- Houses a wearable's electronics in a backpack pocket 100 mm wide, cables upward.
- Datum: computer's corner on the floor; X up, Z toward the lid.
- Computer 85 x 56 mm, underside at Z = 4, M2.5 at X = 3.5/61.5, Y = 3.5/52.5. Boards and plugs above reach Z = 36.
- Lid 162 x 73 x 2.4 mm and aluminium back plate 162 x 73 x 1.5 mm, both on M3 at X = -7/146, Y = -8/56.
- Heat bridge's foot, 28 x 7 mm from (7.5, -9), meets the plate.
- Cables of 3.5, 3 and 6 mm leave at Y = 14, 26.6, 32.2, Z = 27, under a clamp 45 mm wide with M3 at X = 143, Y = 8/44. An oval collar, 13.2 x 9.8 mm, on the braid round the 3 mm camera lead and the 6 mm harness, sits at Y = 30 and reaches 7 mm into the case.
- Switch 13.5 x 8.3 mm at X = 122, Z = 20, low-Y side.
- Memory card at X = -2, Y = 28, within a finger's reach; its cover has an M3 screw at Z = 10.
- A battery pack lies on the lid; its strap, 25 mm wide, goes round the case at X = 43.5 to 68.5.
- 3 W of heat, 30 C air.
- 50 a year.

At 50 a year a mould doesn't pay, so the case is printed in PA12 powder, which pours out of its open side. Walls are 2 mm, and melted-in inserts take the screws.

The plugs reach Z = 36, so the lid lies at 38. The back has a recess for the plate, a slot for the bridge's foot, and a 58 x 60 mm window through which the air inside reaches the metal.

Each long side has 14 slots of 2 x 26 mm. They are V-shaped, so nothing straight passes through, and ribs 4 mm high keep the bag off them. In each group of seven the upper rib covers 0.9 mm of the top slot's mouth, which leaves it 1.1 mm wide. A 6 mm rim guards the switch.

The cables lie in grooves on a saddle. Outside it is the lower half of a flared mouth of 20 mm radius, over three diameters of the thickest cable. Two feet, 5 mm high, lift the closed end, so that the card cover's screw doesn't carry the case. A 16 mm notch lets a fingertip reach the card.

The model, in CadQuery:

```python
"""Case."""

import math
import cadquery as cq

SHRINK_WALL = 0.8
USB_D, CAMERA_LEAD_D = 3.5, 3
HARNESS_D = 6
COLLAR_IN = 7
CASE_X, CASE_Y, CASE_DEEP = (-11, 150), (-12, 60), 38
WALL, CASE_CORNER, LID_THICK, LID_LIP, PLAY = 2, 4, 2.4, 1, 0.5
LEDGE, LEDGE_HIGH = 1.5, 2.5  # under the lid
FOOT, FOOT_INSET = (5, 4), 7  # two ribs under the closed end, which reach past the card cover's screw
CARD_NOTCH = 16
CARD_NOTCH_X = 8
COVER_SCREW_Z = 10
POST_D, POST_INSET = 8, 4
POSTS = [(x, y) for x in (CASE_X[0] + POST_INSET, CASE_X[1] - POST_INSET) for y in (CASE_Y[0] + POST_INSET, CASE_Y[1] - POST_INSET)]
VENT_X, VENT_COUNT, VENT_PITCH, VENT = (18, 90), 7, 4.5, (2, 26)
VENT_PAD, VENT_RIB = 1, (2, 4)
BRIDGE_X = (7.5, 35.5)
BRIDGE_Y = (-9, 38)
BRIDGE_LEG = 7
PLATE_THICK = 1.5
FLOOR_WINDOW_X, FLOOR_WINDOW = 98, (58, 60)  # the air inside reaches the plate here
ENTRY_Y, ENTRY_Z, SUPPLY_Y = 30, 27, 14
BELL_RADIUS, BELL_LONG, BELL_D = 20, 12, 26  # the braid leaves by a bell mouth, round which the harness bends at over three diameters
HARNESS_ASIDE, CAMERA_ASIDE = 2.2, -3.4  # from the middle of the braid
BRAID_END = (5.8, 4.1)
CLAMP_Y = (3, 49)
CLAMP_DEEP = 16
SQUEEZE = 0.4
CLAMP_SCREW_INSET = 5  # from the saddle's sides, which leaves a wall beside each counterbore in the clamp
CLAMP_SCREWS = [(CASE_X[1] - CLAMP_DEEP / 2 + 1, y) for y in (CLAMP_Y[0] + CLAMP_SCREW_INSET, CLAMP_Y[1] - CLAMP_SCREW_INSET)]
INSERT_HOLE = 7.5
SWITCH_X, SWITCH_Z, SWITCH_BODY, SWITCH_PLAY = 122, 20, (13.5, 8.3), 0.2
GUARD = (20, 15, 6)  # a rim round the switch, 2 higher than its rocker
COMPUTER = (85, 56, 1.4)  # Raspberry Pi 3 outline, with four M2.5 on 58 x 49
BOSS_HIGH = 4
BOSS_D = 7.5
BOARD_HOLES = [(x, y) for x in (3.5, 61.5) for y in (3.5, 52.5)]
CASE_MID = sum(CASE_Y) / 2
LID_TOP, CASE_BACK = CASE_DEEP + LID_THICK, -WALL - PLATE_THICK
UP = (True, True, False)
COVER_SCREW = (CASE_X[0] - WALL, COMPUTER[1] / 2, COVER_SCREW_Z)


def case_outline(inset, z):
    outline = (
        cq.Sketch()
        .rect(CASE_X[1] - CASE_X[0] + 2 * (WALL - inset), CASE_Y[1] - CASE_Y[0] + 2 * (WALL - inset))
        .vertices()
        .fillet(CASE_CORNER + WALL - inset)
    )
    return cq.Workplane("XY", origin=(sum(CASE_X) / 2, CASE_MID, z)).placeSketch(outline)


def cable_grooves():
    """The clamp's grooves: one for each of the three cables, and before them one for the braid's collar. The screws close the gap on them."""
    grooves = cq.Workplane("YZ", origin=(CASE_X[1] - CLAMP_DEEP, 0, 0))
    for y, d in ((SUPPLY_Y, USB_D), (ENTRY_Y + CAMERA_ASIDE, CAMERA_LEAD_D), (ENTRY_Y + HARNESS_ASIDE, HARNESS_D)):
        grooves = grooves.moveTo(y, ENTRY_Z).circle(d / 2)
    grooves = grooves.extrude(CLAMP_DEEP + WALL)
    seat = [half + SHRINK_WALL - SQUEEZE / 2 for half in BRAID_END]
    collar = cq.Workplane("YZ", origin=(CASE_X[1], ENTRY_Y, ENTRY_Z)).ellipse(*seat).extrude(-COLLAR_IN - PLAY)  # the collar's seat
    sections = []
    for x in (BELL_LONG * k / 4 for k in range(5)):  # its bell mouth
        radii = [half + BELL_RADIUS - math.sqrt(BELL_RADIUS**2 - x**2) for half in seat]
        sections.append(cq.Workplane("YZ", origin=(CASE_X[1] + x, ENTRY_Y, ENTRY_Z)).ellipse(*radii).val())
    bell = cq.Workplane(obj=cq.Solid.makeLoft(sections))
    supply = cq.Workplane(
        obj=cq.Solid.makeCone(USB_D / 2, USB_D / 2 + 0.8, WALL, cq.Vector(CASE_X[1], SUPPLY_Y, ENTRY_Z), cq.Vector(1, 0, 0))
    )  # bell mouth
    return grooves.union(collar).union(bell).union(supply)


def bell_half(z):
    """The stock of the bell mouth, below a height."""
    above = cq.Workplane("XY", origin=(CASE_X[1], ENTRY_Y, z)).box(2 * BELL_LONG, 2 * BELL_D, BELL_D, centered=(False, True, False))
    return (
        cq.Workplane("YZ", origin=(CASE_X[1] + WALL, ENTRY_Y, ENTRY_Z))
        .circle(BELL_D / 2)
        .extrude(BELL_LONG - WALL)
        .faces(">X")
        .edges()
        .chamfer(0.6)
        .cut(above)
    )


clamp_at, clamp_wide = (CASE_X[1] - CLAMP_DEEP, sum(CLAMP_Y) / 2), CLAMP_Y[1] - CLAMP_Y[0]
beside = (False, True, False)

case = case_outline(0, CASE_BACK).extrude(LID_TOP - CASE_BACK).faces("<Z").edges().chamfer(0.4)
feet = (
    cq.Workplane("XY", origin=(CASE_X[0] - WALL, 0, CASE_BACK + 0.5))
    .pushPoints([(0, CASE_Y[0] + FOOT_INSET), (0, CASE_Y[1] - FOOT_INSET)])
    .rect(2 * FOOT[0], FOOT[1])
    .extrude(LID_TOP - CASE_BACK - 0.5)
    .edges("|Z")
    .fillet(1.5)
)
case = case.union(feet)
case = case.cut(case_outline(LID_LIP, CASE_BACK).extrude(PLATE_THICK))  # recess for the heat plate
case = case.cut(case_outline(WALL, 0).extrude(CASE_DEEP - LEDGE_HIGH))
case = case.cut(case_outline(WALL + LEDGE, 0).extrude(LID_TOP))
case = case.cut(case_outline(LID_LIP, CASE_DEEP).extrude(LID_THICK))  # rebate for the lid
rim = cq.selectors.BoxSelector(
    (CASE_X[0] - WALL + LID_LIP / 2, CASE_Y[0] - WALL + LID_LIP / 2, LID_TOP - 0.1),
    (CASE_X[1] + WALL - LID_LIP / 2, CASE_Y[1] + WALL - LID_LIP / 2, LID_TOP + 0.1),
    boundingbox=True,
)
case = case.edges(rim).chamfer(0.3)

case = case.union(cq.Workplane("XY").pushPoints(POSTS).circle(POST_D / 2 + 0.5).extrude(CASE_DEEP))
case = case.union(cq.Workplane("XY").pushPoints(BOARD_HOLES).circle(BOSS_D / 2).extrude(BOSS_HIGH))
case = case.union(cq.Workplane("XY", origin=(*clamp_at, 0)).box(CLAMP_DEEP + 1, clamp_wide, ENTRY_Z, centered=beside))  # saddle
case = case.cut(cq.Workplane("XY", origin=(*clamp_at, ENTRY_Z)).box(CLAMP_DEEP + WALL, clamp_wide, LID_TOP, centered=beside))
case = case.union(bell_half(ENTRY_Z))
case = case.cut(cable_grooves())
case = case.union(cq.Workplane("YZ", origin=COVER_SCREW).circle(POST_D / 2 + 0.5).extrude(INSERT_HOLE + 1))

# for M3 inserts: lid, clamp, card cover, heat plate
case = case.cut(cq.Workplane("XY", origin=(0, 0, CASE_DEEP)).pushPoints(POSTS).circle(4 / 2).extrude(-INSERT_HOLE))
case = case.cut(cq.Workplane("XY", origin=(0, 0, ENTRY_Z)).pushPoints(CLAMP_SCREWS).circle(4 / 2).extrude(-INSERT_HOLE))
case = case.cut(cq.Workplane("YZ", origin=COVER_SCREW).circle(4 / 2).extrude(INSERT_HOLE))
case = case.cut(cq.Workplane("XY", origin=(0, 0, -WALL)).pushPoints(POSTS).circle(4 / 2).extrude(INSERT_HOLE))

case = case.cut(
    cq.Workplane("XY", origin=(FLOOR_WINDOW_X, CASE_MID, 0)).rect(*FLOOR_WINDOW).extrude(-WALL).edges("|Z").fillet(CASE_CORNER)
)
case = case.cut(
    cq.Workplane("XY", origin=(sum(BRIDGE_X) / 2, BRIDGE_Y[0] + BRIDGE_LEG / 2, 0))
    .rect(BRIDGE_X[1] - BRIDGE_X[0] + 2 * PLAY, BRIDGE_LEG + 2 * PLAY)
    .extrude(-WALL)
)  # the heat bridge's leg stands in this
case = case.cut(
    cq.Workplane("XY", origin=(0, 0, BOSS_HIGH)).pushPoints(BOARD_HOLES).circle(3.5 / 2).extrude(-BOSS_HIGH - 1.2)
)  # for M2.5 inserts

field, thick = VENT_COUNT * VENT_PITCH + VENT[0], LEDGE + WALL + VENT_PAD
lean = [((thick / 4 + edge * VENT[0] / 2) - thick / 2 * (k == 0), edge * k * thick / 2) for edge in (1, -1) for k in (-1, 0, 1)]
for y, side in ((CASE_Y[0] + LEDGE, -1), (CASE_Y[1] - LEDGE, 1)):
    middle = y + side * thick / 2
    rib_y = middle + side * (thick + VENT_RIB[1]) / 2
    ribs = [(x + end * (field - VENT_RIB[0]) / 2, rib_y) for x in VENT_X for end in (-1, 1)]
    case = case.union(cq.Workplane("XY").pushPoints([(x, middle) for x in VENT_X]).box(field, thick, CASE_DEEP, centered=UP))
    case = case.union(cq.Workplane("XY").pushPoints(ribs).box(*VENT_RIB, CASE_DEEP, centered=UP))
    slots = cq.Workplane("XY", origin=(0, 0, (CASE_DEEP - VENT[1]) / 2))
    for x in VENT_X:
        for i in range(VENT_COUNT):
            slot_x = x + (i - (VENT_COUNT - 1) / 2) * VENT_PITCH
            slots = slots.polyline([(slot_x + px, middle + py) for px, py in lean]).close()
    case = case.cut(slots.extrude(VENT[1]))

switch_face = cq.Workplane("XZ", origin=(SWITCH_X, CASE_Y[0] - WALL, SWITCH_Z))
guard = switch_face.rect(GUARD[0] + 2 * WALL, GUARD[1] + 2 * WALL).extrude(GUARD[2]).edges("|Y").fillet(2 * WALL)
guard_inside = (
    cq.Workplane("XZ", origin=(SWITCH_X, CASE_Y[0] - WALL, SWITCH_Z)).rect(*GUARD[:2]).extrude(GUARD[2]).edges("|Y").fillet(WALL)
)
case = case.union(guard.cut(guard_inside))
case = case.cut(
    cq.Workplane("XY", origin=(SWITCH_X, CASE_Y[0] - WALL / 2, SWITCH_Z)).box(
        SWITCH_BODY[0] + 2 * SWITCH_PLAY, WALL, SWITCH_BODY[1] + 2 * SWITCH_PLAY
    )
)
case = case.cut(
    cq.Workplane("XY", origin=(CASE_X[0] - WALL, COMPUTER[1] / 2, CASE_BACK)).box(
        CARD_NOTCH_X + WALL - CASE_X[0], CARD_NOTCH, BOSS_HIGH + 1 - CASE_BACK, centered=beside
    )
)  # a fingertip draws the memory card out here

result = case
```
